Under a robotic mower, 30,000 of which are built a year, a battery of 112 x 74 x 48 mm and 0.4 kg goes into a bay from below, and this part shuts the bay against hose jets and carries the battery. From the bay's centre the opening reaches 38.5 mm fore and aft and 72 mm to each side; four screw bosses stand at 45.5 mm fore and aft and 42 mm to the sides, level with the flat face round the opening. A foam gasket, 3 mm thick, lies between and seals best at 2 mm. The part may hang 12 mm below that face, and the owner removes it with a screwdriver.

The opening reaches 30 mm past the screws at each side, so the ends of a plain plate would bow away from the gasket. Stiffness there decides the shape.

I mould the cover in glass-filled polypropylene, 105 x 156 mm, with a 2.8 mm plate. A rim 6.4 mm deep runs round its underside, and a grid of 1.8 mm ribs, 22 mm apart, crosses it both ways. The thin ribs keep sink marks off the sealing face, where the mould parts.

Round each screw a collar stands 2 mm proud and meets the bay's boss. However hard the owner turns the screw, the foam ends at 2 mm. The four screws carry the battery's 4 N and far more from the foam: some 60 cm2 of it, with the strips under the battery, push back at about 0.05 N/mm2, which makes 300 N. That is 76 N a screw in all, and a 4.2 mm screw holds it with ease. The whole hangs 11.2 mm below the bay's face, inside the 12 mm allowed.

CAD program (build123d, mm):

```python
"""Battery cover, placed as in the mower: x forward, y to the left, z up from the ground.
The bay's centre is at x = -63, y = 0, and the flat face round its opening at z = 42."""

import math
from functools import cache
from build123d import *

DRAFT = 1
FINE_DRAFT = 0.6
BIG = (4.2, 3.3, 4.7, 9.4)
TUB_BOTTOM = 42
PACK_X = -63
BAY_SCREWS = [(PACK_X + side * 45.5, 42) for side in (-1, 1)]
GASKET_SQUEEZED = 2


def both(places):
    """Each place on the left, and its twin on the right."""
    return [(x, side * y) for x, y in places for side in (1, -1)]


def whole(half):
    """A symmetric outline from its left half."""
    return [(x, -y, *r) for x, y, *r in half] + half[::-1]


def outline(corners, grow=0.0):
    """A sketch through corners (x, y, radius), grown by an even margin."""
    if sum(a[0] * b[1] - b[0] * a[1] for a, b in zip(corners, corners[1:] + corners[:1])) < 0:
        corners = corners[::-1]
    points, rounds = [Vector(c[0], c[1]) for c in corners], []
    for k, corner in enumerate(corners):
        into, out = (points[k] - points[k - 1]).normalized(), (points[(k + 1) % len(points)] - points[k]).normalized()
        turn = math.atan2(into.cross(out).Z, into.dot(out))
        point = points[k] + Vector(into.Y + out.Y, -into.X - out.X) * (grow / (1 + into.dot(out)))
        radius = max(corner[2] + math.copysign(1, turn) * grow, 0.3) if len(corner) > 2 else 0
        back = radius * math.tan(abs(turn) / 2)
        rounds.append((point - into * back, point + (out - into).normalized() * (radius / math.cos(turn / 2) - radius), point + out * back))
    edges = []
    for k, (start, middle, end) in enumerate(rounds):
        if (start - rounds[k - 1][2]).length > 1e-6:
            edges.append(Edge.make_line(rounds[k - 1][2], start))
        if (end - start).length > 1e-6:
            edges.append(Edge.make_three_point_arc(start, middle, end))
    return Face(Wire(edges))


def oblong(length, width, radius=0, x=0, y=0, grow=0.0):
    corner = (radius,) if radius else ()
    return outline([(x + i * length / 2, y + j * width / 2, *corner) for i, j in ((-1, -1), (1, -1), (1, 1), (-1, 1))], grow)


def drafted(sketch, start, end, angle=DRAFT):
    """The sketch drawn from one height to another, narrowing by the draft."""
    way = (0, 0, abs(end - start))
    solid = Solid.extrude_taper(sketch, way, angle) if angle else Solid.extrude(sketch, way)
    return (solid if end > start else solid.mirror(Plane.XY)).moved(Pos(0, 0, start))


def post(d, root, tip, at=(0, 0), angle=FINE_DRAFT):
    """A boss or core pin that is d across at its tip."""
    plane, length = Plane((*at, root), z_dir=(0, 0, tip - root)), abs(tip - root)
    if not angle:
        return Solid.make_cylinder(d / 2, length, plane)
    return Solid.make_cone(d / 2 + length * math.tan(math.radians(angle)), d / 2, length, plane)


def bore(d, start, end, at=(0, 0)):
    return post(d, start, end, at, 0)


def rib(a, b, thick, root, tip):
    """A rib between two places, thick at its root."""
    way = Vector(*b) - Vector(*a)
    place = Location(((a[0] + b[0]) / 2, (a[1] + b[1]) / 2, 0), (0, 0, math.degrees(math.atan2(way.Y, way.X))))
    return place * drafted(oblong(way.length, thick), root, tip, FINE_DRAFT)


COVER_INSIDE = TUB_BOTTOM - GASKET_SQUEEZED
GASKET_HOLE = 7.6
BAY_COVER_PLAN = whole([(PACK_X + x, y, r) for x, y, r in ((-52.5, 49, 8), (-42, 64, 10), (-16, 78, 10), (16, 78, 10), (42, 64, 10), (52.5, 49, 8))])
BAY_COVER_RIM, BAY_RIB, BAY_RIB_PITCH, BAY_RIBS_ACROSS, BAY_RIBS_ALONG = 6.4, 1.8, 22, 6, 4


@cache
def make_battery_cover():
    """A rim and a grid of ribs keep its ends, which reach past the screws, flat on the gasket."""
    outside = COVER_INSIDE - 2.8
    low = outside - BAY_COVER_RIM
    ys, xs = ([(k - (count - 1) / 2) * BAY_RIB_PITCH for k in range(count)] for count in (BAY_RIBS_ACROSS, BAY_RIBS_ALONG))
    ribs = [*(rib((PACK_X - 60, y), (PACK_X + 60, y), BAY_RIB, outside + 1, low + 0.2) for y in ys), *(rib((PACK_X + x, -90), (PACK_X + x, 90), BAY_RIB, outside + 1, low + 0.2) for x in xs)]
    within = drafted(outline(BAY_COVER_PLAN, -1), COVER_INSIDE, low)
    with BuildPart() as cover:
        add(drafted(outline(BAY_COVER_PLAN), COVER_INSIDE, low))
        add(drafted(outline(BAY_COVER_PLAN, -2.2), low, outside), mode=Mode.SUBTRACT)
        add([post(GASKET_HOLE - 0.4, COVER_INSIDE - 1, TUB_BOTTOM, at, 3) for at in both(BAY_SCREWS)])
        add([(one & within).solid() for one in ribs])
        add([bore(BIG[2], outside, TUB_BOTTOM, at) for at in both(BAY_SCREWS)], mode=Mode.SUBTRACT)
    return cover.part


result = make_battery_cover()
```
